- Keeps an 8 x 24 load chain seated in its pocket wheel, over the top and down both sides.
- All positions from the wheel's axis, in mm, seen from the front.
- The links on the wheel sweep out to a radius of 44.8. Above, the top hook's holder comes down to a radius of 51.
- The loaded strand hangs straight down at x = -30.6; links are 27 wide.
- The slack strand ends at an anchor that pivots at (61, -73). When the chain runs out, the strand pulls taut and leans 21° from upright, its top toward the left.
- Two side plates, 6 thick and 42 apart, have slots of 4.4 x 16.4 at (-48, -48), upright, and at (62, -27.6), leaning with the taut strand.
- Two turning shafts, 12 in diameter, come through the rear plate at (-46, 0) and (46, 0); their ends stand 0.5 proud of its inner face.
- The plates are closed over the part at assembly.
- Chain oil and dust; 4,000 a year.

There are only about 6 mm between the sweeping links and the hook's holder. A strip of 4 mm steel rolled to an inside radius of 46 mm fits in: the links pass with 1.2 mm to spare, too little to climb out of their pockets, and the holder stays 1 mm clear.

Both ends run on as straight legs, 58 mm long. The left one is upright, beside the loaded strand. The right one leans 21°, parallel to the taut slack strand. An upright leg there would stand where the anchor swings up.

The whole part is one laser-cut blank of S235, which rolls easily, and is zinc plated. Each leg ends in a foot 41.6 mm wide, with a 16 mm tab on either side that enters the plates' slots by 4.8 mm. Once the plates are closed the guide can't get out, and it needs no screws or welds. Between the feet the strip is 39.4 mm wide, so that its rear edge stays 0.8 mm clear of the two shafts' ends; at the feet's full width it would foul them.

The model, in CadQuery:

```python
"""Chain guide."""

import cadquery as cq

PLATE_IN = 21
BETWEEN = 2 * PLATE_IN - 0.4  # width of what lies between the plates
GUIDE_R, GUIDE_T, GUIDE_W, GUIDE_LEG, GUIDE_SPREAD = 46, 4, 39.4, 58, 21  # the slack side's leg points past the anchor's pin
FOOT_L, TAB_L, TAB_H = 20, 16, 5

leg = (
    cq.Workplane("XY", origin=(0, -GUIDE_LEG / 2, 0))
    .box(GUIDE_T, GUIDE_LEG, GUIDE_W)
)
tab = (
    cq.Workplane("XY", origin=(0, FOOT_L / 2 - GUIDE_LEG, 0))
    .box(GUIDE_T, FOOT_L, BETWEEN)
    .box(GUIDE_T, TAB_L, BETWEEN + 2 * TAB_H)
)
leg = leg.union(tab)

guide = (
    cq.Workplane("XZ")
    .moveTo(GUIDE_R + GUIDE_T / 2, 0)
    .rect(GUIDE_T, GUIDE_W)
    .revolve(180 - GUIDE_SPREAD, (0, 0, 0), (0, 1, 0))
    .union(leg.translate((GUIDE_R + GUIDE_T / 2, 0, 0)))
    .rotate((0, 0, 0), (0, 0, 1), GUIDE_SPREAD)
    .union(leg.translate((-GUIDE_R - GUIDE_T / 2, 0, 0)))
)

result = guide
```
